Two of these hold the top of a wall-hung box against the wall, 6,000 a year in all, while a rail carries the weight. Each turns by hand through 180 degrees on a 1/4-20 screw in the box's back, from stowed (pointing down) to in use (pointing up); the wall is 10 mm behind the back. A hood rises to 40 mm above the pivot, its back skirt standing 1.5 mm off the back from 22 mm above the pivot upwards, and a No. 12 wall screw, already in the wall, must be reached from the front above the hood; the box lives outdoors.

The arm must lie flat at its pivot, clear the hood's skirt and then meet the wall, so it steps back by 8 mm; with its own 2 mm that makes the 10 mm. The step is the awkward part. With a straight one 17 mm from the pivot, the flat's corners, 19 mm to each side, would sweep a radius of about 25 mm and strike the skirt at 22 mm. I press the step along an arc of 23 mm radius, which keeps those corners within 21 mm at every angle.

The arm reaches 84 mm, 44 mm above the hood. Its keyhole has a 13 mm entry 64 mm from the pivot and a 6.4 mm slot that runs 10 mm further out, so the box settles onto the screw as it is lowered. I blank, press, trim and pierce it from DC01 steel and zinc-plate it.

CAD program (FreeCAD, mm):

```python
"""Top bracket. Origin: the pivot, on the box's back. The step is pressed along an arc."""

import FreeCAD as App
import Part
from FreeCAD import Vector
from math import radians, tan

CLEAR_14 = 7.1
STAND_OFF = 10  # from the back to the building's wall
BRACKET_W = 38
BRACKET_T = 2
BRACKET_R = 2
TOP_L = 84
TOP_CORNER = 5
ARC_Y, ARC_R = 8, 23  # centre and radius of the curved step, which rises at 45 degrees
KEY_BIG, KEY_SMALL, KEY_PITCH = 13, 6.4, 10  # 1/2 in and 1/4 in keyhole, for a No. 12 wall screw
PIP_D, PIP_H, PIP_CIRCLE, PIP_ANGLE = 3.5, 0.4, 12, 60


def circles(shape, radius):
    """The shape's circular edges of the given radius."""
    return [
        e for e in shape.Edges
        if isinstance(e.Curve, Part.Circle) and abs(e.Curve.Radius - radius) < 1e-5
    ]


def top_bracket_form(inset):
    """All that lies under the top bracket's face, or `inset` below that face."""
    rise, root = STAND_OFF - BRACKET_T, ARC_R + inset * tan(radians(22.5))
    low, reach = BRACKET_T - inset, TOP_L + 2 * BRACKET_W
    form = Part.makeCylinder(reach, STAND_OFF + low + rise, Vector(0, ARC_Y, -STAND_OFF))
    form = form.cut(Part.makeCone(root, root + rise, rise, Vector(0, ARC_Y, low)))
    form = form.makeFillet(BRACKET_R + inset, circles(form, root))
    return form.makeFillet(BRACKET_R + BRACKET_T - inset, circles(form, root + rise))


left, right = Vector(-BRACKET_W / 2, 0, 0), Vector(BRACKET_W / 2, 0, 0)
left_end, right_end = Vector(-BRACKET_W / 2, -TOP_L, 0), Vector(BRACKET_W / 2, -TOP_L, 0)
outline = Part.Wire([
    Part.LineSegment(left, left_end).toShape(),
    Part.LineSegment(left_end, right_end).toShape(),
    Part.LineSegment(right_end, right).toShape(),
    Part.Arc(right, Vector(0, BRACKET_W / 2, 0), left).toShape(),
])
bracket = Part.Face(outline).extrude(Vector(0, 0, STAND_OFF))
corners = [
    e for e in bracket.Edges
    if e.BoundBox.ZLength > STAND_OFF / 2 and e.CenterOfMass.y < -TOP_L + 0.1
]
bracket = bracket.makeFillet(TOP_CORNER, corners)

bracket = bracket.cut([
    Part.makeCylinder(CLEAR_14 / 2, STAND_OFF),
    Part.makeCylinder(KEY_BIG / 2, STAND_OFF, Vector(0, 2 * KEY_PITCH - TOP_L, 0)),
    Part.makeCylinder(KEY_SMALL / 2, STAND_OFF, Vector(0, KEY_PITCH - TOP_L, 0)),
    Part.makeBox(KEY_SMALL, KEY_PITCH, STAND_OFF, Vector(-KEY_SMALL / 2, KEY_PITCH - TOP_L, 0)),
])
bracket = bracket.common(top_bracket_form(0)).cut(top_bracket_form(BRACKET_T))

# coined dimples
pip = Part.makeCone(
    PIP_D / 2 - PIP_H, PIP_D / 2, PIP_H, Vector(PIP_CIRCLE, 0, BRACKET_T - PIP_H)
)
pips = [pip.rotated(Vector(0, 0, 0), Vector(0, 0, 1), PIP_ANGLE + 90 * i) for i in range(4)]

result = bracket.cut(pips).removeSplitter()
Part.show(result)
```
